Four of these hold up a mower deck of 41 kg, engine included, each from a pin at the end of a lift lever; that makes 4,000 a year. The pin is a shoulder screw with a 10 mm shoulder and an M8 thread reaching 13 mm beyond it. It comes from the inboard side, and its shoulder seats on this part. The deck's top face lies 87.3 mm below the pin's axis and is 3 mm steel. Outboard of the seat, a frame rail leaves 16.5 mm. If the deck runs into a stump, the front pair takes about 1.2 kN lengthwise, 600 N each. Position matters, because all four pins have to line up with their levers. The part sits in wet clippings and vibration.

The pin needs thread, and the rail leaves 16.5 mm, so a 12 mm plate fits: about 9 mm of thread engages beyond the screw's undercut, and 4.5 mm stay free beside the rail, or 3.5 mm at the screw's tip. It is laser-cut from S235, with the hole's centre marked by the laser, then drilled and tapped.

A tenon 30 mm wide and 3 mm deep drops through a slot in the deck. It places the hanger's foot, so that position comes from the laser. It doesn't keep the hanger upright: 1° of sideways lean moves the pin 1.5 mm, which is all the play beside the lever. A simple jig therefore holds the hangers square to the deck while they are welded. The foot is 80 mm long to spread the weld over the thin sheet, then narrows in a 25 mm radius to a neck about 30 mm wide. When the deck hits a stump, 600 N at 65 mm bends that neck with 39 N m, or 22 MPa. The shape is symmetrical, so one piece serves all four corners. The thread is masked when the deck is coated.

The part in FreeCAD (millimetres):

```python
"""Deck hanger. A tenon places it in the deck for welding."""

import math
import FreeCAD as App
import Part
from FreeCAD import Vector


def polar(centre, radius, angle):
    """The point at a radius from a centre, at an angle from the first axis."""
    return centre[0] + radius * math.cos(math.radians(angle)), centre[1] + radius * math.sin(math.radians(angle))


FRONT_PIVOT, REAR_PIVOT = (388, 310), (55, 310)
ARM_ANGLE, ARM_R = 170, 157
PIN_TAP = 8
PIVOTS = (FRONT_PIVOT, REAR_PIVOT)
LINK_PINS = [polar(pivot, ARM_R, ARM_ANGLE) for pivot in PIVOTS]
HANGER_T = 12
HANGER_FOOT = 80
HANGER_TENON = 30
DECK_T = 3
DECK_Z = 250


def outline(*corners):
    """A face through (x, y) corners; a third number rounds that corner."""
    points, arcs, edges = [Vector(c[0], c[1], 0) for c in corners], [], []
    for before, here, after, corner in zip(points[-1:] + points, points, points[1:] + points[:1], corners):
        if len(corner) > 2:
            a, b, r = (before - here).normalize(), (after - here).normalize(), corner[2]
            half = a.getAngle(b) / 2
            reach = r / math.tan(half)
            middle = (a + b).normalize() * (r / math.sin(half) - r)
            arcs.append((here + a * reach, here + middle, here + b * reach))
        else:
            arcs.append((here,))
    for arc, following in zip(arcs, arcs[1:] + arcs[:1]):
        if len(arc) == 3:
            edges.append(Part.Arc(*arc).toShape())
        if (following[0] - arc[-1]).Length > 1e-6:
            edges.append(Part.LineSegment(arc[-1], following[0]).toShape())
    return Part.Face(Part.Wire(edges))


foot = DECK_Z - LINK_PINS[0][1]
half = [(HANGER_TENON / 2, foot - DECK_T), (HANGER_TENON / 2, foot), (HANGER_FOOT / 2, foot), (HANGER_FOOT / 2, foot + 6), (15, foot + 22, 25), (13, 15, 11)]
hanger = outline(*half, *[(-x, *rest) for x, *rest in half[::-1]]).extrude(Vector(0, 0, HANGER_T))
hanger = hanger.cut(Part.makeCylinder(PIN_TAP / 2, HANGER_T))  # M8

result = hanger
Part.show(result)
```
